Inside a vented instrument case without a fan, a motor driver chip gives off 2 W, which this part must pass to the air. The chip measures 4.4 x 9.7 mm and stands 1.1 mm high on an upright circuit board, under a 16 x 16 x 0.5 mm insulating thermal pad. The board has 3.2 mm holes 12.5 mm above and below the chip's centre, with spacers 6 mm across and 1.5 mm high on them, and screws come through from the board's far side; yearly need is 2,000.

With no fan, the heat has to leave by rising air, so the fins run upright. A constant section suits that, and I cut the sink from an aluminium 6063 extrusion, 32 mm long, which then needs only two tapped holes.

The base is 16 mm wide, the same as the pad. On the 1.5 mm spacers it lies 0.4 mm above the chip and squeezes the 0.5 mm pad by a fifth, so the contact doesn't depend on how hard the screws are pulled. The base is 4.5 mm thick, which gives each M3 screw nine turns of thread.

Four fins of 1.2 mm stand 10.5 mm above the base with gaps of 3.7 mm. They bring the surface to about 35 cm², against 5 cm² for a flat face. At an assumed 10 W/m² K that means 2 / (10 x 0.0035) = 57 K above the air inside, still to be tested. Both holes come out in the middle gap, clear of the fins.

The part in build123d (millimetres):

```python
"""Heat sink. The origin lies on the base's underside, over the chip's centre; y runs up the board and z away from it."""

from functools import cache
from build123d import *

SINK = (16, 32, 15)
SINK_BASE = 4.5
SINK_FIN = 1.2
SINK_FINS = 4
SINK_SCREWS = (-12.5, 12.5)


def across(y):
    """The plane y = const, with x and z as its axes; its normal points to -y."""
    return Plane.XZ.offset(-y)


def prism(sketch, start, end, taper=0):
    """A sketch in x and z, drawn from y = start to y = end and narrowing on the way."""
    return extrude(across(start) * sketch, abs(end - start), (0, end - start, 0), taper=taper, mode=Mode.PRIVATE)


@cache
def sink_section():
    with BuildSketch() as section:
        Rectangle(SINK[0], SINK_BASE, align=(Align.CENTER, Align.MIN))
        with GridLocations((SINK[0] - SINK_FIN) / (SINK_FINS - 1), 0, SINK_FINS, 1):
            Rectangle(SINK_FIN, SINK[2], align=(Align.CENTER, Align.MIN))
    return section.sketch


with BuildPart() as sink:
    add(prism(sink_section(), -SINK[1] / 2, SINK[1] / 2))
    with Locations([(0, y) for y in SINK_SCREWS]):
        Hole(1.5)

result = sink.part
```
